Three jaws in a drill chuck are moved by a threaded ring that has to be put round them after they are in place, between a 43 mm nose and a 51 mm land. It is therefore made in halves; this is one of them, 3,000 a year.

From the nose face, rearward: the body's groove runs from 27.8 to 41 mm. Its floor is 31 mm across for 4 mm, then widens at 15°. A fluted steel sleeve, 58.2 mm outside, with a 50 mm bore and a shoulder at 28 mm is pushed on from the front, grips the ring up to 39.8 mm and must turn it with 40 N m. The shoulder's inside corner has a 1.2 mm radius.

The jaws' right-hand buttress teeth have a 3 mm axial pitch on a cone of 16.70 mm radius at 28 mm, widening rearward at 15°. They stand 0.55 mm over it, with a 4° load flank and a 45° back flank. Each jaw presses back with up to 3,700 N. Light grease, some oil and fine grit.

Both halves have to carry one continuous thread, so they start as one turned and threaded ring of 42CrMo4, which is hardened. A wire cut 0.3 mm wide splits it along two shallow vees. Closed up, the vees locate this half against its mate across the axis, but not along it. So the pair's rear faces are set on one flat while the outside is ground, and are held against the groove's rear wall while the sleeve is pressed on; otherwise the thread has a step at the joints.

The ring is 13 mm wide, which leaves 0.2 mm of end play in the groove. It measures 50.09 mm outside, 0.09 mm tight in the sleeve. Over 10 mm of contact I estimate 36 MPa, or about 170 N m before it slips, if the butted pair acts as one ring; that needs a test.

A chamfer of about 1.6 mm at the front leads the sleeve on and clears its corner radius. The thread is open at both ends and has 0.2 mm of backlash. Its bore is turned 0.15 mm large in radius, so after closing it is relieved at the joints, where a jaw passes from one half to the other.

The model, in FreeCAD:

```python
"""Nut half A. The half on +y (1) or -y (-1), closed up by half the kerf and ground to the sleeve's seat."""

from math import ceil, floor, radians, sin, tan

import FreeCAD as App
import Part
from FreeCAD import Vector

CHAMFER = 0.5
JAW_ANGLE = 15
JAW_CIRCLE = 6.2  # radius at which the jaw bores leave the nose face
GRIP_SHUT, GRIP_OPEN = 2.6, 16.4  # between the lands at the two stops
OUT_SHUT, OUT_NOW = 24.3, 11.7  # the tips stand this far out of the nose
SLOPE = tan(radians(JAW_ANGLE))
SPREAD = (GRIP_OPEN - GRIP_SHUT) / 2
OUT_OPEN = OUT_SHUT - SPREAD / SLOPE
PITCH, LOAD_FLANK, ADDENDUM, DEDENDUM, ROOT_W, ROOT_FILLET = 3, 4, 0.55, 0.8, 0.4, 0.25
PITCH_OFFSET = 3  # from a jaw's axis out to the pitch cone: sunk so deep, the last tooth clears the sleeve at full height
BACKLASH = 2 * (ROOT_W + DEDENDUM) - PITCH * (1 - SLOPE)
NUT_D, NUT_FRONT, NUT_REAR, NUT_CHAMFER, THREAD_CHAMFER = 50, 28, 41, 1.8, 2
NUT_PRESS = 0.09
NUT_TURN = 90
KERF, VEE_AT, VEE_HIGH, VEE_ANGLE = 0.3, 22, 1, 20  # split by wire along two vees, which locate the halves across the axis, but not along it
FIRST_GROOVE = NUT_FRONT - CHAMFER - (OUT_SHUT - OUT_OPEN)  # where a shut jaw's plain shank ends, inside the nose
BODY_LENGTH = 79.2
GROOVE_D = 31
Z_AXIS = Vector(0, 0, 1)


def pitch_r(z):
    """Radius of the thread's pitch cone."""
    return JAW_CIRCLE + z * SLOPE + PITCH_OFFSET


def rounded(a, corner, b, radius):
    """The start, middle and end of the arc that rounds the corner between a and b."""
    u, v = [(p - corner).normalize() for p in (a, b)]
    half_angle = u.getAngle(v) / 2
    setback = radius / tan(half_angle)
    middle = corner + (u + v).normalize() * (radius / sin(half_angle) - radius)
    return [corner + u * setback, middle, corner + v * setback]


def buttress(r, z, way, mouth):
    """Load flank and root of a thread groove, from so far beyond its pitch point (r, z). way is 1 in a jaw and -1 in the nut."""
    top, corner = [Vector(r + way * high, 0, z - way * high * tan(radians(LOAD_FLANK))) for high in (mouth, -DEDENDUM)]
    heel = Vector(corner.x, 0, z + way * ROOT_W)
    return [top, *rounded(top, corner, heel, ROOT_FILLET), heel]


def turned(outline):
    """The solid that an outline sweeps about z."""
    points = [Vector(r, 0, z) for r, z in outline]
    face = Part.Face(Part.makePolygon(points + points[:1]))
    return face.revolve(Vector(0, 0, 0), Z_AXIS, 360)


CREST = PITCH * SLOPE + ADDENDUM  # of the tooth behind a jaw's groove, over the groove's pitch point


def ring_r(z):
    """Pitch radius of the nut before it is split. Closed up, the halves keep it only at their joints, which relieves the thread's cut ends."""
    return pitch_r(z) + KERF / 2


NUT_R = (NUT_D + NUT_PRESS) / 2
RING_R = NUT_R + KERF / 2 + 0.1  # the ring as turned, before it is split and ground
NUT_OUTSIDE = [(RING_R - NUT_CHAMFER, NUT_FRONT), (RING_R, NUT_FRONT + NUT_CHAMFER), (RING_R, NUT_REAR)]
NUT_BORE = [(ring_r(NUT_REAR - THREAD_CHAMFER) - ADDENDUM + THREAD_CHAMFER, NUT_REAR),
            *[(ring_r(z) - ADDENDUM, z) for z in (NUT_REAR - THREAD_CHAMFER, NUT_FRONT)]]
NUT_JOINT = [(x, VEE_HIGH - abs(x - VEE_AT) * tan(radians(VEE_ANGLE))) for x in (GROOVE_D / 2, VEE_AT, RING_R + CHAMFER)]
NUT_PHASE = FIRST_GROOVE + OUT_SHUT - OUT_NOW + BACKLASH / 2 + PITCH * NUT_TURN / 360  # the nut's load flank crosses its +x here
THREAD_START = NUT_PHASE + floor((NUT_FRONT - NUT_PHASE) / PITCH) * PITCH
THREAD_TURNS = ceil((NUT_REAR + ROOT_W - THREAD_START) / PITCH)


def nut_groove(start, angle):
    """A stretch of the nut's groove, from and through an angle."""
    z = THREAD_START + start / 360 * PITCH
    top, first, middle, second, heel = buttress(ring_r(z), z, -1, CREST)
    end = Vector(ring_r(z) - CREST, 0, z - ROOT_W - DEDENDUM - CREST)
    lines = Part.makePolygon([second, heel, end, top, first])
    profile = Part.Wire([Part.Arc(first, middle, second).toShape()] + lines.Edges)
    helix = Part.makeHelix(PITCH, angle / 360 * PITCH, ring_r(z), JAW_ANGLE, False, True)
    helix.translate(Vector(0, 0, z))
    groove = Part.Wire(helix.Edges).makePipeShell([profile], True, True)
    groove.rotate(Vector(0, 0, 0), Z_AXIS, start)
    return groove


side = 1

closed = Vector(0, -side * KERF / 2, 0)
joint, past = 0 if side > 0 else 180, 10  # each stretch of groove runs a little past both joint faces
grooves = [nut_groove(360 * k + joint - past, 180 + 2 * past).translated(closed) for k in range(THREAD_TURNS)]

# the seams of the ring and of the ground outside lie in the half that is cut away
ring = turned(NUT_OUTSIDE + NUT_BORE)
ring.rotate(Vector(0, 0, 0), Z_AXIS, -side * 90)
ring.translate(closed)
ground = Part.makeCylinder(NUT_R, BODY_LENGTH)
ground.rotate(Vector(0, 0, 0), Z_AXIS, -side * 90)

outline = [(-x, y) for x, y in NUT_JOINT[::-1]] + NUT_JOINT + [(NUT_D, side * NUT_D), (-NUT_D, side * NUT_D)]
points = [Vector(x, y, 0) for x, y in outline]
split = Part.Face(Part.makePolygon(points + points[:1])).extrude(Vector(0, 0, BODY_LENGTH))

half = ring.common(split).common(ground)
for groove in grooves:
    half = half.cut(groove)

result = half
Part.show(result)
```
